- Cross member under a locker cart that a robot lifts from below. Two a cart, 400 a year.
- Datum: middle of its length, underside; x along it.
- Two 25.4 mm steel frame tubes cross its top, square to it, at x -182 and -88.
- Two posts stand on top at x ±135, M6 from below. Parked, each brings 106 N, or up to 196 N when someone leans on the locker, and only the frame tubes hold the part.
- Lifted, it rests on a plate with a 1.5 mm pan between. Cones 24 mm across reach 20.5 mm into it at x ±160, and domed M6 heads at x ±105.
- An 8 mm lock bolt enters from the side at x 135 or -135, centred 8.5 mm up. The cart may rise 1 mm before it bears.
- The lock's case stands 25.9 mm from the centre line.
- The pan's sides, 380 mm apart, enclose it.
- Spilt drinks.

Cones, bolt and screw heads all have to enter this member, so it is a hollow section: rectangular S235 tube, 31.75 wide, 44.45 high, 1.5 mm wall. It is sawn to 372 mm and drilled. Steel lets it be welded to the frame tubes, and powder coat protects it with them.

Inside it is 28.75 mm wide, enough for a 24 mm cone, and 41.5 mm high, so cone and screw heads stay clear of the top.

Parked, the right-hand post bends it over the inner frame tube: 196 N x 223 mm = 44 N m. With 2,780 mm³ that is 16 MPa, and not much more beside the nearest hole.

The underside has 26 mm holes for the cones, 15 mm for the M6 heads and 12 mm for the key that drives the posts' screws from inside. The bolt's hole is 12 mm wide, centred 9.5 mm up, which gives the 1 mm of rise. All holes are mirrored about the middle, so one piece fits both places.

The part in FreeCAD (millimetres):

```python
"""Bearer. Lies across the lift plate; the cones enter it from below, a lock's bolt from the side, and the spacers' screws sit inside it. z = 0 is half-way up the tube; its underside is z = -22.225."""

import FreeCAD as App
import Part
from FreeCAD import Vector

LINER = 1.52
CLEAR = {3: 3.4, 4: 4.5, 5: 5.5, 6: 6.6, 8: 9}  # clearance holes, ISO 273
LIFT_TOP = 372
ROD_X = 105
CONE_X = 160
CONE_HOLE = 26
CATCH_X = 135
CATCH_Z = 10
CATCH_HOLE = 12
KEY_HOLE = 12
TUBE_WALL = 1.5
BEARER, BEARER_R, SPACER_X = (372, 31.75, 44.45), 2.5, 135
BEARER_TOP = LIFT_TOP + LINER + BEARER[2]
Y = Vector(0, 1, 0)
Z = Vector(0, 0, 1)


def rounded_bar(length, width, height, r):
    """A bar along x, centred on the origin, its long edges rounded."""
    bar = Part.makeBox(length, width, height, Vector(-length / 2, -width / 2, -height / 2))
    return bar.makeFillet(r, [e for e in bar.Edges if e.BoundBox.XLength > length / 2])


def holes(places, d, depth=400, way=Z):
    """Cutters for holes at the places, reaching that far each way."""
    return [Part.makeCylinder(d / 2, 2 * depth, p - way * depth, way) for p in places]


BEARER_HOLES = [(ROD_X, KEY_HOLE + 3), (SPACER_X, KEY_HOLE), (CONE_X, CONE_HOLE)]  # from below, through the pan too
CATCH_HOLE_Z = LIFT_TOP + CATCH_Z + 1 - (BEARER_TOP - BEARER[2] / 2)  # the cart can rise 1 before it meets a bolt

bearer = rounded_bar(*BEARER, BEARER_R)
bearer = bearer.cut(
    rounded_bar(BEARER[0], BEARER[1] - 2 * TUBE_WALL, BEARER[2] - 2 * TUBE_WALL, BEARER_R - TUBE_WALL)
)
bearer = bearer.cut(holes([Vector(s * SPACER_X, 0, 0) for s in (-1, 1)], CLEAR[6]))
for x, d in BEARER_HOLES:
    bearer = bearer.cut(holes([Vector(s * x, 0, -BEARER[2] / 2) for s in (-1, 1)], d, 5))
bearer = bearer.cut(holes([Vector(s * CATCH_X, 0, CATCH_HOLE_Z) for s in (-1, 1)], CATCH_HOLE, way=Y))

result = bearer
Part.show(result)
```
